A toy's head turns, nods and leans on this post, which stands fixed in the body.

All positions are from the centre of the head's motion, z up.

- Head, front: a socket of 8.0 mm, spherical for its first 2 mm, with a 6.9 mm bore behind. Head, rear: a cup of 8.2 mm, with a rubber ring of 2 mm bore and 1.5 mm cord pressed 0.3 mm against the post for friction.
- The head turns without limit and leans 10° any way; its opening is made for a 5 mm stem.
- Body: a pocket 9.0 mm wide, from z -11.65 to -8.9, with inner corners rounded 0.5 mm. Above it is a 5.0 mm bore. The pocket is split on the plane x-z, is over 5 mm deep on either side of it, and closes round the post. Its floor has a 3.6 mm round notch in the middle.
- The post must not turn in the body at 34 mN m.
- Pull on the head: 70 N upward, for seconds.
- Indoor use, dry; 50,000 pieces a year.

The post needs a smooth ball that rubber and plastic can rub on, and a foot that can't turn or pull out. Acetal slides well and moulds in one piece.

The ball is 8 mm across, to match the socket. It is cored from above by a 3.6 mm hole, which leaves a wall of about 2 mm at the middle, so that the ball doesn't sink as it cools. The hole opens upward, away from the ring behind.

The 5 mm stem fills the body's bore. At 70 N it carries 70 / 19.6 = 3.6 MPa.

The foot is 8.8 x 7 mm and 2.6 mm high. Its flat sides key it in the 9.0 mm pocket, and it reaches 1.9 mm past the stem on each side to take the pull. Its edges are rounded 0.6 mm to clear the pocket's corners. The gate sits under the foot, where the notch has room for its stub.

CAD program (build123d, mm):

```python
"""Neck post."""

import math
from functools import cache
from build123d import *

REAR, FRONT = -1, 1  # the two sides of the seam, the plane y = 0, on which the pocket is split
draft = 0.8
play = 0.1
neck_z = 81.6
neck_ball = 8
neck_stem = 5
ball_core = 3.6
neck_foot, neck_foot_z = (8.8, 7, 2.6), 70
liner_fillet = 0.5


def sin(degrees):
    return math.sin(math.radians(degrees))


def cos(degrees):
    return math.cos(math.radians(degrees))


def tan(degrees):
    return math.tan(math.radians(degrees))


def pad(outline, side, start, end, taper=draft):
    """A body with that outline in x and z, from depth start to end on one side of y = 0. It narrows toward end."""
    near = outline.face().outer_wire()
    far = near.offset_2d(-abs(end - start) * tan(taper), kind=Kind.INTERSECTION) if taper else near
    return Solid.make_loft([Plane.XZ.offset(-side * start) * near, Plane.XZ.offset(-side * end) * far], ruled=True)


def oblong(x, z, width, height, radius=0, turn=0):
    with BuildSketch() as outline:
        with Locations(Location((x, z), turn)):
            if not radius:
                Rectangle(width, height)
            elif 2 * radius < min(width, height):
                RectangleRounded(width, height, radius)
            else:
                SlotOverall(width, height)
    return outline.sketch


def radial(x, z, slope, side=REAR, y=0):
    """A plane whose normal lies along the seam, at that slope above +x."""
    return Plane((x, y, z), x_dir=(0, -side, 0), z_dir=(cos(slope), 0, sin(slope)))


def rod(d, start, end, at):
    return Solid.make_cylinder(d / 2, end - start, at.offset(start))


def ball(d, x=0, z=0, side=REAR):
    return Solid.make_sphere(d / 2, radial(x, z, 90, side))


def ball_hollow(z, radius, length=10):
    """Cores a ball from above."""
    return Solid.make_cone(ball_core / 2, ball_core / 2 + length * tan(1), length, radial(0, z - radius / 3, 90))


@cache
def make_neck_post():
    foot = neck_foot_z - neck_z
    with BuildPart() as post:
        add(ball(neck_ball))
        add(rod(neck_stem, foot + 1, 0, radial(0, 0, 90)))
        for side in (REAR, FRONT):
            add(pad(oblong(0, foot + neck_foot[2] / 2, neck_foot[0], neck_foot[2], liner_fillet + play), side, 0, neck_foot[1] / 2))
        add(ball_hollow(0, neck_ball / 2), mode=Mode.SUBTRACT)
    return post.part


result = make_neck_post()
```
